Please design the motor pinion for a robot vacuum's side brush. There is one in each robot, so 200,000 a year.

The motor's shaft is 2.3 mm in diameter. Its end carries a fine knurl, 2.35 over the crests, and stops 7 mm from the motor's face. The pinion drives an acetal wheel of 42 teeth: module 0.5, 20 degrees, profile shift -0.3. The wheel's teeth lie 3.3 to 6.8 mm from the motor's face and its axis is 13.5 mm from the shaft. The stage must reduce by 3.5 to 1.

The motor runs at up to 7,700 rpm and stalls at 6 mN m when hair jams the brush. The drive starts and stalls often, and the pinion must never slip or creep along the shaft.

Twelve teeth give the 3.5 to 1. At that count a 20 degree tooth is undercut unless it is shifted by at least 1 - 12/17 = 0.29, so +0.3 is right, and it also balances the wheel's -0.3 on the 13.5 mm centres.

Strength is no issue: 6 mN m at a 3 mm radius is 2 N. Grip and wear decide. A plastic pinion would relax on the shaft and warm up at 7,700 rpm. Free-cutting brass holds its press fit, carries heat into the shaft and runs well against acetal. It is turned from bar and hobbed.

The bore is reamed to 2.27, which is 0.03 tight on the plain shaft size, and the knurl bites into it. The root circle is 5.05 mm across, so 1.4 mm of brass remains round the bore. A length of 4 mm, from 3 to 7 mm off the motor, covers the wheel's face with 0.2 to 0.3 mm over at each end.

CAD program (OpenSCAD, mm):

```openscad
// Fine pinion. z = 0 is its end toward the motor, 3 mm from the motor's face; z points away from the motor.

$fn = 96;

FINE_MODULE = 0.5;
PINION_TEETH = 12;
SHIFT = 0.3;
PINION_BORE = 2.27;
PINION_L = 4;

FLANK_STEPS = 12;
eps = 0.01;

function polar(r, angle) = r * [cos(angle), sin(angle)];

// The points of the shallow arc from a through b to c.
function arc(a, b, c) =
    let (
        u = b - a,
        v = c - a,
        centre = a + [v.y * (u * u) - u.y * (v * v), u.x * (v * v) - v.x * (u * u)] / (2 * cross(u, v)),
        from = a - centre,
        to = c - centre,
        first = atan2(from.y, from.x),
        sweep = atan2(cross(from, to), from * to)
    )
    [for (i = [0 : FLANK_STEPS]) centre + polar(norm(from), first + sweep * i / FLANK_STEPS)];

// A 20 degree involute outline with a tooth on +x. The teeth are 0.1 module thin, for backlash.
// The flanks run radially from the root to the base circle.
module teeth(size, count, shift = 0) {
    pitch_r = size * count / 2;
    pressure = 20;
    base = pitch_r * cos(pressure);
    root = pitch_r - size * (1.25 - shift);
    tip = pitch_r + size * (1 + shift);
    half = (size * (PI / 2 + 2 * shift * tan(pressure) - 0.1) / (2 * pitch_r) + tan(pressure)) * 180 / PI - pressure;
    flank = [
        for (r = [base, (base + tip) / 2, tip])
            let (roll = acos(min(1, base / r)))
            [r, half - tan(roll) * 180 / PI + roll]
    ];

    polygon([
        for (k = [0 : count - 1])
            let (
                middle = k * 360 / count,
                rising = [for (f = flank) polar(f[0], middle - f[1])],
                falling = [for (f = flank) polar(f[0], middle + f[1])]
            )
            each concat(
                [polar(root, middle - flank[0][1])],
                arc(rising[0], rising[1], rising[2]),
                arc(falling[2], falling[1], falling[0]),
                [polar(root, middle + flank[0][1])]
            )
    ]);
}

module pinion(size) {
    difference() {
        linear_extrude(PINION_L)
            teeth(size, PINION_TEETH, SHIFT);
        translate([0, 0, -eps])
            cylinder(d = PINION_BORE, h = PINION_L + 2 * eps);
    }
}

pinion(FINE_MODULE);
```
